- Joins a forklift's fork carriage to its two guide rollers on one side; a second one does the same on the other side.
- Datum: lower roller's centre. The upper roller is 360 mm above it.
- The carriage's two cross bars have their rear faces 83 mm ahead. They span heights of −19 to 67 mm and 274 to 360 mm.
- Each roller turns on a steel stub with a 25 mm spigot. The roller's middle is about 50 mm outboard of the plate's middle.
- Cross ties of the mast pass 55 mm behind the rollers' centres.
- A plate for the lift chains is welded on inboard, between the bars.
- Load: 2,500 kg on the forks, with the carriage's own weight, gives 24 kN on each roller, forward on one and rearward on the other.
- For 60 trucks: 120 pieces a year.

The roller forces lie in an upright plane, so an upright plate leads them straight to the cross bars. The trouble is the 50 mm offset: each roller also twists the plate with 24 × 50 = 1,200 N m. It passes into one bar over 86 mm of height, where a 25 mm plate sees 134 MPa. At 12 mm it would be above 500 MPa, so I take 25 mm S355.

The front edge runs from the foot of the lower bar to the top of the upper one, and is welded to both. Behind it the plate grows to 440 mm, so that 40 mm of steel stands above and below the rollers' centres. It ends 44 mm behind them, 11 mm clear of the mast's ties, with its corners rounded to 20 mm.

The outline is laser-cut. Two 25 mm holes take the stubs' spigots, which locate the stubs for welding.

The part in CadQuery (millimetres):

```python
"""Roller plate. x runs to the rear, y outboard, z up, from the truck's origin: the lower roller's centre, the brief's datum, is at x = -316, z = 345."""

import cadquery as cq

INNER_X = -316
CARRIAGE_ROLLERS = (345, 705)
STUB_SPIGOT = (25, 14)
BAR_X = (-424, -399)
CARRIAGE_Z = (312, 719)
LIP = 14
ROLLER_PLATE_Y = (182, 207)

low, high = CARRIAGE_ROLLERS[0] - 40, CARRIAGE_ROLLERS[1] + 40
corners = [(BAR_X[1], CARRIAGE_Z[0] + LIP), (-360, low), (-272, low), (-272, high), (-370, high), (BAR_X[1], CARRIAGE_Z[1] - LIP)]

result = (
    cq.Workplane("XZ", origin=(0, ROLLER_PLATE_Y[1], 0))
    .polyline(corners)
    .close()
    .pushPoints([(INNER_X, z) for z in CARRIAGE_ROLLERS])
    .circle(STUB_SPIGOT[0] / 2)
    .extrude(ROLLER_PLATE_Y[1] - ROLLER_PLATE_Y[0])
    .edges("|Y")
    .edges(">X")
    .fillet(20)
)
```
